- Nut that clamps a wooden handle on a hand plane. Each plane has two, one per handle, so 40,000 a year.
- Rod: No. 12-24 (5.49 × 1.058 mm), entering from below by 8.5 mm. The nut needs another millimetre or more of thread, to follow shrinking wood.
- Bore in the handle: 11.5 mm across, open at the top. Its floor has a 6.5 mm hole for the rod. In the front handle the bore is 15.6 mm deep, and the nut's top shows in the crown, under the palm.
- Tightened from above with a screwdriver.
- Rod pull: 160 N when the rear handle is pushed hard; about 330 N if the plane is dragged back by it with 60 N.
- Sweaty hands touch it.

Brass C360 turns and taps quickly on the bar, and nickel plating keeps it bright under the palm.

At 11 mm across it slides into the bore with 0.5 mm to spare. It bears on the wood with a ring of about 48 mm². A hard push makes 3.3 MPa there, which beech takes. Dragging the plane back makes nearly 7 MPa, where the wood begins to dent, and the nut must then be tightened again.

The nut is 16 mm long, so its domed top ends about level with the front handle's crown. The thread is blind, in a hole 11.8 mm deep, with 10.2 mm of full thread: 1.7 mm in reserve. Above the drill's point 1.1 mm of brass remains under a slot 1.2 mm wide and 1.8 mm deep. A shallow waist, about 9 mm across, leaves 1.8 mm of wall round the thread.

The model, in OpenSCAD:

```openscad
// Barrel nut.

$fn = 96;

NO_12 = [5.49, 1.058];
ROD_HOLE = 11.8;
BARREL_D = 11;
BARREL_L = 16;
BARREL_SLOT = [1.2, 1.8];
BARREL = [[0, 0], [BARREL_D / 2, 0, 0.4], [BARREL_D / 2, 2.5], [4, 6.5, 8], [BARREL_D / 2, 10.5], [BARREL_D / 2, BARREL_L - 0.4],
          [3, BARREL_L, 20], [0, BARREL_L]];  // waist at z = 6.5, and a domed top
ARC_STEPS = 12;
eps = 0.01;

function xy(c) = [c[0], c[1]];
function unit(v) = v / norm(v);

// The arc of radius r that rounds corner p between its neighbours a and b.
function fillet(a, p, b, r) =
    let (u = unit(a - p),
         v = unit(b - p),
         half = acos(u * v) / 2,
         centre = p + unit(u + v) * r / sin(half),
         start = p + u * r / tan(half) - centre,
         sweep = (180 - 2 * half) * sign(cross(-u, v)))
    [for (i = [0 : ARC_STEPS])
        let (t = sweep * i / ARC_STEPS)
        centre + [start[0] * cos(t) - start[1] * sin(t),
                  start[0] * sin(t) + start[1] * cos(t)]];

// A face through corners [x, y] or [x, y, radius].
module figure(corners) {
    n = len(corners);
    polygon([for (i = [0 : n - 1])
        let (c = corners[i])
        each len(c) > 2
            ? fillet(xy(corners[(i + n - 1) % n]), xy(c), xy(corners[(i + 1) % n]), c[2])
            : [c]]);
}

// A round piece from its half section [r, z].
module turned(profile) {
    rotate_extrude() figure(profile);
}

// A round piece with a screwdriver slot.
module slotted(profile, width, depth) {
    top = max([for (c = profile) c[1]]);
    difference() {
        turned(profile);
        translate([-15, -width / 2, top - depth]) cube([30, width, depth + eps]);
    }
}

function tap_drill(thread) = round((thread[0] - thread[1]) * 10) / 10;

// A blind tapped hole up from z = 0, with its drilled end.
module tapped(thread, depth) {
    d = thread[0];
    pitch = thread[1];
    core = tap_drill(thread) / 2;
    end = depth - 1.5 * pitch;
    turned([[0, -1], [d / 2, -1], [d / 2, end], [core, end], [core, depth], [0, depth + 0.6 * core]]);
}

difference() {
    slotted(BARREL, BARREL_SLOT[0], BARREL_SLOT[1]);
    tapped(NO_12, ROD_HOLE);
}
```
